Inside a football table, the far end of each sliding tube is carried on a fixed, hard-chromed 9 mm rod, and this piece is the bearing between them. The tube is 14 mm outside and 10 mm inside, with its end bored to 12 mm for a depth of 13 mm and chamfered 0.5 mm outside. At the end of every push, this piece also strikes a nylon washer, 9.5 x 19 mm, backed by rubber that stops 2 J in about 7 mm. It is already in place when the tube is threaded through figures with 14.2 mm bores. It runs with a film of silicone oil; 16,000 a year.

It has to slide easily and take blows, so it is turned from acetal bar. The bore is turned to 9.25 mm. Pressed into the tube, the thin wall gives way inward and the bore closes by about 0.08 mm, which leaves about 0.17 mm of play on the rod. The tube's own bore has 1 mm, so the steel surfaces stay apart at this end.

The body is 12.08 mm across, a light press fit in the tube, and 12 mm long. It stops 1 mm short of the bored floor, so the head always lands on the tube's end. A 0.5 mm chamfer starts it straight.

The head is 1.5 mm thick and passes the blow to the tube. A stop of 2 J in 7 mm peaks at about 2 x 2 / 0.007 = 570 N. The tube's end offers a ring from 12 to 13 mm, about 20 mm², so the acetal sees 29 MPa. The head is 13.6 mm across, less than the tube, so it passes through the figures.

The model, in CadQuery:

```python
"""Guide bush. Carries the tube's end on the inner rod, clear of the drawn bore; its head strikes the buffer."""

import cadquery as cq

CHAMFER = 1
BUSH_D, BUSH_L, BUSH_BORE, BUSH_HEAD, BUSH_HEAD_T = 12, 12, 9.25, 13.6, 1.5
TIGHT = 0.08  # of an acetal bush in its seat

bush = (
    cq.Workplane("XY")
    .circle(BUSH_HEAD / 2)
    .extrude(-BUSH_HEAD_T)
    .faces(">Z")
    .workplane()
    .circle((BUSH_D + TIGHT) / 2)
    .extrude(BUSH_L)
    .faces(">Z")
    .edges()
    .chamfer(CHAMFER / 2)
    .faces(">Z")
    .workplane()
    .hole(BUSH_BORE)
)

result = bush
```
